Each of a gripper's two air cylinders hangs by its nose from a beam, and this part is the hanger: two per gripper, 400 a year.

Measure from the cylinder's axis, at its front face. The cylinder follows ISO 15552 with 63 mm bore: a 45 mm collar stands 27 mm out of the face, round the rod, with four M8 threads at (±28.25, ±28.25). The beam's underside is 42 mm above the axis, and its web is 10 mm thick. The part passes through a slot 132 mm wide. A toothed rack slides past 48 mm below the axis.

The cylinder pulls away from its face with 1,680 N, many times an hour, in a dusty hall.

A plain upright plate fits between all of these. It is 84 mm high, symmetrical about the axis, so its top meets the beam and its lower edge clears the rack by 6 mm. At 120 mm wide it has 6 mm on each side in the slot.

The 45.2 mm bore centres the plate on the cylinder's collar, and four 9 mm holes take the M8 screws.

The pull acts 42 mm below the beam: 1,680 N x 0.042 m = 71 N m. With 15 mm of thickness, that puts 71 / 0.0075 / 2 = 4.7 kN on each of two M8 screws from above, and about 18 MPa of bending beside their threads. The threads are 18 mm deep, since aluminium needs the length, and stand 96 mm apart, outside the cylinder.

I mill it from 6061 and leave it bare.

The model, in OpenSCAD:

```openscad
// Cylinder foot, drawn lying down: z = 0 is the face that meets the cylinder, the origin is on the cylinder's axis, and +y points up to the beam.

$fn = 96;
eps = 0.01;

ADAPTER_T = 20;
MOUNT_T = 10;
BEAM_WALL = 10;
BEAM_TOP = -ADAPTER_T - MOUNT_T;
CYLINDER_Z = -82;
CYLINDER_FOOT_T = 15;
PITCH = 1.25;  // M8
TAP_DRILL = 6.8;  // M8
CLEARANCE = 9;  // M8

FOOT_BOLTS = [-48, 48];
FOOT_W = 120;
FOOT_R = 3;
CYLINDER_BOLTS = 28.25;
CYLINDER_COLLAR = 45;
FOOT_TOP = BEAM_TOP - BEAM_WALL - CYLINDER_Z;

module oblong(w, h, r) {
    offset(r = r) square([w - 2 * r, h - 2 * r], center = true);
}

// A hole down from z = 0, drilled d, then tapped m to depth.
module tapped(m, d, depth, pitch) {
    r = d / 2;
    drilled = depth + 3 * pitch;
    rotate_extrude()
        polygon([
            [0, eps], [m / 2, eps], [m / 2, -depth], [r, -depth],
            [r, -drilled], [0, -drilled - 0.3 * d]
        ]);
}

// A bored seat with its lead-in, down from z = 0.
module seat(d, depth, lead = 0.5) {
    r = d / 2;
    rotate_extrude()
        polygon([
            [0, eps], [r + lead + eps, eps], [r, -lead],
            [r, -depth], [0, -depth]
        ]);
}

difference() {
    linear_extrude(CYLINDER_FOOT_T)
        oblong(FOOT_W, 2 * FOOT_TOP, FOOT_R);

    translate([0, 0, CYLINDER_FOOT_T])
        seat(CYLINDER_COLLAR + 0.2, CYLINDER_FOOT_T + 0.5);

    for (x = [-CYLINDER_BOLTS, CYLINDER_BOLTS], y = [-CYLINDER_BOLTS, CYLINDER_BOLTS])
        translate([x, y, -eps])
            cylinder(d = CLEARANCE, h = CYLINDER_FOOT_T + 2 * eps);

    for (x = FOOT_BOLTS)
        translate([x, FOOT_TOP, CYLINDER_FOOT_T / 2])
            rotate([-90, 0, 0])
                tapped(8, TAP_DRILL, 18, PITCH);
}
```
